Each gripper of a two-armed robot needs a depth camera that looks at its fingertips. Measured from the gripper's mounting flange and its roll axis, the gripper's top is a flat 24.8 mm wide, 33 mm above the axis and from 7 to 68 mm forward, with four M3 threads at 22 and 38 mm forward and 8.5 mm to each side, where the front left screw also holds a 14.5 × 8 mm tie saddle for the camera's lead; the fingertips are 176 mm forward. The camera, 42 × 42 × 23 mm and 60 g, has its centre 76 mm forward and 71 mm up, looks 28° downward, and has on its back two M3 threads 20 mm apart, 8 mm above centre, and a lead 11 mm below centre; the wrist rolls at up to 720°/s, and 200 are needed a year.

At 28° the camera's axis meets the roll axis about 210 mm forward, just beyond the fingertips. The bracket has to hold that angle and protect the camera from knocks.

Rolling at 720°/s throws the camera outward with 0.06 × 12.6² × 0.071 = 0.7 N, so stiffness and knocks decide the sizes. A hood with 2 mm walls and a 3 mm back surrounds the camera with 0.3 mm of play. The camera slides in from the front and is held by two countersunk screws from behind. An opening of 24 × 16 mm frees the lead.

Two slanted stems, 5 mm thick, join the hood to a foot 5 mm thick that covers the flat's width. The hood begins about 52 mm forward, so a driver reaches all four foot screws from above.

Slanted hood, stems and foot come out as one piece in sintered PA12.

CAD program (CadQuery, mm):

```python
"""Camera bracket. A hood round the camera, on two slanted stems and a foot."""

import cadquery as cq

CLEARANCE = {2: 2.4, 2.5: 2.9, 3: 3.4, 4: 4.5, 5: 5.5, 6: 6.6}
BODY_TOP = 33
CAMERA_AT, CAMERA_SLANT, CAMERA_SIDE, CAMERA_DEEP = (76, 0, 71), 28, 42, 23
BRACKET_SCREWS = [(x, y) for x in (22, 38) for y in (-8.5, 8.5)]  # the last one also holds the camera lead's saddle

WRIST_CAMERA = cq.Location(CAMERA_AT, (0, CAMERA_SLANT, 0))
CAMERA_SCREWS, CAMERA_LEAD_Z, BRACKET_T, BRACKET_FOOT = [(-10, 8), (10, 8)], -11, 3, 5

side, back = CAMERA_SIDE + 4.6, -CAMERA_DEEP / 2 - BRACKET_T


def corner(x, z):
    return (WRIST_CAMERA * cq.Location((x, 0, z))).toTuple()[0][::2]


def block(x, length, w, h, r, z=0):
    """A block along x from the given x, its long edges rounded."""
    return (
        cq.Workplane(origin=(x, 0, z))
        .box(length, w, h, centered=(False, True, True))
        .edges("|X")
        .fillet(r)
    )


foot = (
    cq.Workplane(origin=(42, 0, BODY_TOP))
    .box(48, 24.8, BRACKET_FOOT, centered=(True, True, False))
    .edges("|Z")
    .fillet(3)
    .faces(">Z")
    .workplane(origin=(0, 0, 0))
    .pushPoints(BRACKET_SCREWS)
    .hole(CLEARANCE[3])
)

# the hood, square to its own axes until it is slanted into place
hood = (
    block(back, CAMERA_DEEP + BRACKET_T, side, side, 3)
    .cut(block(back + BRACKET_T, CAMERA_DEEP + 10, CAMERA_SIDE + 0.6, CAMERA_SIDE + 0.6, 2))
    .cut(block(back, BRACKET_T, 24, 16, 2, CAMERA_LEAD_Z))
    .copyWorkplane(cq.Workplane(cq.Plane((back, 0, 0), (0, -1, 0), (-1, 0, 0))))
    .pushPoints(CAMERA_SCREWS)
    .cskHole(CLEARANCE[3], 2 * 1.12 * 3, 90, depth=BRACKET_T)
)

result = foot
for y in (-12.4, 7.4):
    stem = (
        cq.Workplane("XZ", origin=(0, y, 0))
        .polyline([
            (45, BODY_TOP + 1),
            (65, BODY_TOP + 1),
            corner(8, 1 - side / 2),
            corner(back + 0.5, 1 - side / 2),
        ])
        .close()
        .extrude(-5)
    )
    result = result.union(stem)

result = result.union(cq.Workplane(obj=hood.val().moved(WRIST_CAMERA)))
```
